Needed: 12,000 a year of the piece that joins a fuse cap to a large wire clamp, carrying 10 A continuously. Measure from the centre of the cap's outer end face; "out" is away from the fuse.

The cap is 10.3 in diameter and runs 9.5 inward. The fuse swings about a pivot 9.2 inward and 19 above, so this cap arrives almost end first, moving outward. It must be gripped from both sides with about 10 N each.

Under the cap the housing's floor is 14.5 below the datum and runs from 11.3 inward to 4.2 out. From 11.3 to 9.7 inward it lies in a slot 8.7 wide and 1 high. From 1.3 inward to 4.2 out it opens downward, again 8.7 wide. The clamp's M4 screw is 9.8 out, on the centre line, and stands on this piece, whose underside rests 20.7 below the datum. The cage is 8 long with 6.8 between its walls, and the housing slot leading to it is 6.7 wide. Side walls stand 7.4 from the centre line.

The clamp lies 6.2 mm lower than the floor under the fuse, so the bar steps down between them. It is one 0.76 mm strip of phosphor bronze, which is springy enough for the jaws and conducts well enough for the rest. It is blanked, formed and tinned.

The step's bends have an inside radius of 2.3 mm, three thicknesses, and the jaws' 1.5 mm, two thicknesses. That suits strip whose grain runs across the jaws' bends and makes the step the harder one. The jaws' bends begin 3.5 mm from the centre line, but the bar beside them is flat out to 4.2. Without relief the strip would tear or buckle at those corners, so the blank has a notch on either side of each jaw, 1 mm deep, which passes the start of the bend by 0.3. The inner notch is 0.8 mm wide. An outer one of that width would end 0.5 mm inside the step's upper bend and could start a crack there, so it runs on through that bend, 4.9 mm in all, and ends on the straight of the step. Between the notches the bar is as wide as the tail.

The jaws are 5.5 mm wide. At 10 N and 14.1 mm of lever they see about 270 MPa. Formed 10.3 mm apart, as wide as the cap, they would not grip it at all. At 10 N each jaw with its bend gives about 0.5 mm (E = 110 GPa) and the bar under it adds about 0.2, so they lean inward and stand 8.9 mm apart at the height of the cap's centre, until the cap spreads them. Their tips flare outward. Because this cap comes in end first, each jaw also has a small ear flared toward the fuse, which opens the jaws ahead of the cap. The ears' tips stand 11.4 mm apart there, 1.1 more than the cap needs to enter.

The tail is 6.4 mm wide: 4.9 mm², or 2.1 A/mm² at 10 A.

The model, in FreeCAD:

```python
"""Short contact, as formed, before a cap spreads its jaws. The brief's datum is at (0, -25.8, 37.5); out is toward -Y and up toward +Z."""

import FreeCAD as App
import Part
from FreeCAD import Vector
from math import cos, radians, sin, tan

SIDES = (-1, 1)
STRIP = 0.76
CLAMP_LENGTH, CLAMP_TAIL = 8, 6.4
PITCH = 17.7
HALF = PITCH / 2
CLAMP_Y = 35.6
ROOM = 30
FLOOR = 23
BAR = 16.8  # underside of the clamp's bar
FUSE_D = 10.3
FUSE_Y = -6.8
FUSE_Z = 37.5
JAW_Y, JAW_W, JAW_FLARE, JAW_LIP, JAW_R, SPINE, TAB = -21.5, 5.5, 30, 2.4, 2 * STRIP, 8.4, 7.9
JAW_X, JAW_TOP, EAR_Z = (FUSE_D + STRIP) / 2, FUSE_Z + 1.5, (FUSE_Z - 3.5, FUSE_Z + 0.5)
RISER_Y, RISER_R = 27.2, 3 * STRIP
JAW_ROOT, JAW_LEAN = FLOOR + STRIP / 2, 2.84  # degrees inward: 8.9 between the jaws at the cap's centre
NOTCH_W = 0.8  # beside the jaws' bends


def mirrored(half):
    """The points of one side, followed by those of the other."""
    return half + [(-u, v) for u, v in reversed(half)]


def bent(path, t, r):
    """Section of a strip whose middle line follows the path."""
    points = [Vector(u, v, 0) for u, v in path]
    runs = [(q - p).normalize() for p, q in zip(points, points[1:])]
    radius = r + t / 2

    # points of the middle line, each with its direction: three for every bend
    line = [(points[0], runs[0])]
    for corner, d0, d1 in zip(points[1:-1], runs, runs[1:]):
        half = d0.getAngle(d1) / 2
        setback = radius * tan(half)
        inward = (d1 - d0).normalize()
        line += [
            (corner - d0 * setback, d0),
            (corner + inward * (radius / cos(half) - radius), (d0 + d1).normalize()),
            (corner + d1 * setback, d1),
        ]
    line.append((points[-1], runs[-1]))

    # along one side, across the end, back along the other side and across the start
    left, right = ([p + Vector(-d.y, d.x, 0) * (i * t / 2) for p, d in line] for i in SIDES)
    curves = []
    for side, across in ((left, right[-1]), (right[::-1], left[0])):
        curves.append(Part.LineSegment(side[0], side[1]))
        for a, m, b, c in zip(side[1::3], side[2::3], side[3::3], side[4::3]):
            curves += [Part.Arc(a, m, b), Part.LineSegment(b, c)]
        curves.append(Part.LineSegment(side[-1], across))
    return Part.Face(Part.Wire([curve.toShape() for curve in curves]))


FLARE_OUT, FLARE_ON = JAW_LIP * sin(radians(JAW_FLARE)), JAW_LIP * cos(radians(JAW_FLARE))
EAR_Y = JAW_Y + JAW_W / 2
EAR_PATH = [(EAR_Y, -JAW_X), (EAR_Y + 1.2, -JAW_X), (EAR_Y + 1.2 + FLARE_ON, -JAW_X - FLARE_OUT)]
JAW_PATH = mirrored([(x + (z - JAW_ROOT) * tan(radians(JAW_LEAN)), z) for x, z in
                     ((-JAW_X - FLARE_OUT, JAW_TOP + FLARE_ON), (-JAW_X, JAW_TOP), (-JAW_X, JAW_ROOT))])


def bar_path():
    """Outward from under the jaws, and down to the clamp."""
    top, tail = FLOOR + STRIP / 2, BAR + STRIP / 2
    return [(FUSE_Y - TAB, top), (-RISER_Y, top), (-RISER_Y, tail), (-CLAMP_Y - CLAMP_LENGTH / 2, tail)]


def contact_bar():
    """Seen from above."""
    y0, y1 = -(ROOM - 0.1), FUSE_Y - TAB
    spine = Part.makeBox(SPINE, y1 - y0, FUSE_Z, Vector(-SPINE / 2, y0, 0))
    y0, y1 = -(CLAMP_Y + CLAMP_LENGTH / 2), -(ROOM - 1.7)
    tail = Part.makeBox(CLAMP_TAIL, y1 - y0, FUSE_Z, Vector(-CLAMP_TAIL / 2, y0, 0))
    return spine.fuse(tail).removeSplitter()


def make_contact():
    """Fuse clip and clamp tail in one."""
    section = bent(bar_path(), STRIP, RISER_R)
    section.Placement = App.Placement(Vector(-HALF, 0, 0), App.Rotation(Vector(1, 1, 1), 120))  # x to y, y to z
    bar = section.extrude(Vector(PITCH, 0, 0)).common(contact_bar())

    # notches down to the tail's width; the outer ones end on the straight of the step, and the jaws fill the middle
    y0, y1, z0 = -ROOM, EAR_Y + NOTCH_W, (FLOOR + BAR + STRIP) / 2
    for x in (-HALF, CLAMP_TAIL / 2):
        bar = bar.cut(Part.makeBox(HALF - CLAMP_TAIL / 2, y1 - y0, FUSE_Z, Vector(x, y0, z0)))

    section = bent(JAW_PATH, STRIP, JAW_R)
    section.Placement = App.Placement(Vector(0, JAW_Y - JAW_W / 2, 0), App.Rotation(Vector(1, 0, 0), 90))
    parts = [section.extrude(Vector(0, JAW_W, 0))]

    for i in SIDES:
        section = bent([(i * x, y) for y, x in EAR_PATH], STRIP, JAW_R)
        section.translate(Vector(0, 0, EAR_Z[0]))
        ear = section.extrude(Vector(0, 0, EAR_Z[1] - EAR_Z[0]))
        ear.rotate(Vector(-i * JAW_X, 0, JAW_ROOT), Vector(0, 1, 0), i * JAW_LEAN)  # leans with its jaw
        parts.append(ear)
    return bar.multiFuse(parts).removeSplitter()


result = make_contact()
Part.show(result)
```
